Bottom lid of the sealed box that holds a pool robot's motors and electronics. 20,000 a year.

Datum: the box's sealing face, at its centre; the lid lies below.
- The box's flange is 282 x 93 mm. Its inside is 253.6 x 69.6 mm.
- A gasket 3 mm thick and 3.2 mm wide, 261 x 77 mm outside, must be squeezed evenly to 2.3 mm.
- The flange has pilots for sixteen 2.9 x 16 mm screws, driven from below: seven a side at 40 mm pitch, y = ±42.3, and one at x = ±135.5, y = 0.
- Four 4.2 mm screws at x = ±135.5, y = ±30 pass through into chassis posts that end 5.5 mm below the datum.
- A circuit board, 120 x 56 mm, sits 7 mm above the datum on six 2.9 mm screws: x = 0 and ±55, y = ±23.
- A drying sachet, 44 x 56 mm and 10 mm thick, lies at x = -90, under the left motor, whose underside is 30 mm above the datum.
- Room below is 13 mm.
- Depth is 5 m: 50 kPa from outside.

Outside pressure pushes the lid shut, so the concern is bowing. A plain 3.2 mm plate of PP-GF30 across 69.6 mm would bow about 1.1 mm at 50 kPa. Seven cross ribs, one at each pair of screws, cut that to about 0.3 mm and put some 24 MPa of compression in their edges.

The gasket's groove is 2.3 mm deep, so the squeeze is set by plastic meeting plastic and not by screw torque. It is 5 mm wide, and the squeezed rubber fills about 83 % of it. A bead under the groove keeps 3.2 mm of wall there, and a rib below the bead spreads the screws' force between them.

All sixteen screws lie outside the gasket, so none opens a leak. The four chassis screws pass through bosses that end at the posts.

Six posts carry the board. Low ribs hold the sachet clear of the floor, and a fence keeps it in place. The mould parts at the sealing face.

The model, in CadQuery:

```python
"""Box lid. A bead keeps the wall whole under the gasket's groove; a rib under it and a cross rib at each screw keep the squeeze even.
The sealing face, the brief's datum, is at z = 68 here."""

import math
import cadquery as cq

DRAFT = 0.6  # degrees, on every moulded wall but the sides of the gasket's groove
CLEAR = 4.5
SMALL_PILOT, SMALL_CLEAR = 2.2, 3.2  # pilot and clearance holes for the 2.9 mm screws
BOX_X = 130
BOX_Y = 38
BOX_Z = 68
FLANGE_X = 141
FLANGE_Y = 46.5
BOX_LID_T = 3.2
MOUNT_Z, LID_RIB_Z = 62.5, 59  # the underside of the lid at its groove, and of its ribs
BOX_SCREWS = [(x, s * 42.3) for s in (1, -1) for x in range(-120, 121, 40)]
END_SCREWS = [(s * 135.5, 0) for s in (1, -1)]
LID_SCREWS = BOX_SCREWS + END_SCREWS
MOUNTS = [(sx * 135.5, sy * 30) for sx in (1, -1) for sy in (1, -1)]
BOARD_Z = 75
BOARD_HOLES = [(x, s * 23) for x in (-55, 0, 55) for s in (1, -1)]
GASKET_W = 3.2
GASKET_GROOVE = 2.3


def outline(length, width, r, inset, z):
    """A rectangle with corners of radius r, moved inward by inset, at height z."""
    sketch = cq.Sketch().rect(length - 2 * inset, width - 2 * inset)
    if r:
        sketch = sketch.vertices().fillet(r - inset).reset()
    return sketch.moved(cq.Location(cq.Vector(0, 0, z)))


def prism(length, width, r, h0, h1, places=((0, 0),), draft=DRAFT, inset=0):
    """The outline carried from height h0 to h1, narrowing by the draft as it goes."""
    end = inset + abs(h1 - h0) * math.tan(math.radians(draft))
    sections = outline(length, width, r, inset, h0), outline(length, width, r, end, h1)
    solid = cq.Workplane().placeSketch(*sections).loft(ruled=True).val()
    return cq.Workplane().pushPoints(places).eachpoint(lambda loc: solid.moved(loc))


def pegs(d, h0, h1, places, draft=DRAFT):
    """Rounds of diameter d at height h0, narrowing by the draft toward h1."""
    length = abs(h1 - h0)
    solid = cq.Solid.makeCone(
        d / 2,
        d / 2 - length * math.tan(math.radians(draft)),
        length,
        cq.Vector(0, 0, h0),
        cq.Vector(0, 0, math.copysign(1, h1 - h0)),
    )
    return cq.Workplane().pushPoints(places).eachpoint(lambda loc: solid.moved(loc))


GASKET_LINE = (2 * BOX_X + 1, 2 * BOX_Y + 1, 6.5)  # length, width and corner radius

under, middle = BOX_Z - BOX_LID_T, GASKET_W / 2


def band(half, z0, z1, draft):
    """A ring along the gasket, half wide to each side of its middle."""
    outer = prism(*GASKET_LINE, z0, z1, draft=draft, inset=middle - half)
    return outer.cut(prism(*GASKET_LINE, z0, z1, draft=-draft, inset=middle + half))


rib_x0, rib_x1 = BOX_SCREWS[-1][0], END_SCREWS[0][0]
rib_x = (rib_x0 + rib_x1) / 2

result = (
    prism(2 * FLANGE_X, 2 * FLANGE_Y, 6, BOX_Z, under)
    .union(band(4.2, under, MOUNT_Z, DRAFT))
    .union(band(1, MOUNT_Z, LID_RIB_Z, DRAFT))
    .union(prism(2, 2 * BOX_SCREWS[0][1], 0, under, LID_RIB_Z, [(x, 0) for x, y in BOX_SCREWS if y > 0]))
    .union(prism(rib_x1 - rib_x0, 2, 0, under, LID_RIB_Z, [(rib_x, 0), (-rib_x, 0)]))
    .union(pegs(6.4, under, LID_RIB_Z, LID_SCREWS))
    .union(pegs(9, under, MOUNT_Z, MOUNTS))
    .cut(band(middle + 0.9, BOX_Z, BOX_Z - GASKET_GROOVE, 0))
    .union(pegs(6, BOX_Z, BOARD_Z, BOARD_HOLES))
    .union(prism(2.2, 64, 0, BOX_Z, BOX_Z + 6, [(x, 0) for x in (-108, -90, -72, 72, 90, 108)]))
    .union(prism(2.4, 60, 0, BOX_Z, BOX_Z + 18, [(-66, 0)]))  # it fences the sachet in under the left motor
    .cut(pegs(SMALL_PILOT, BOARD_Z, under + 1.6, BOARD_HOLES))
    .cut(pegs(SMALL_CLEAR, BOX_Z, LID_RIB_Z, LID_SCREWS, draft=-DRAFT))
    .cut(pegs(CLEAR, BOX_Z, MOUNT_Z, MOUNTS, draft=-DRAFT))
)
```
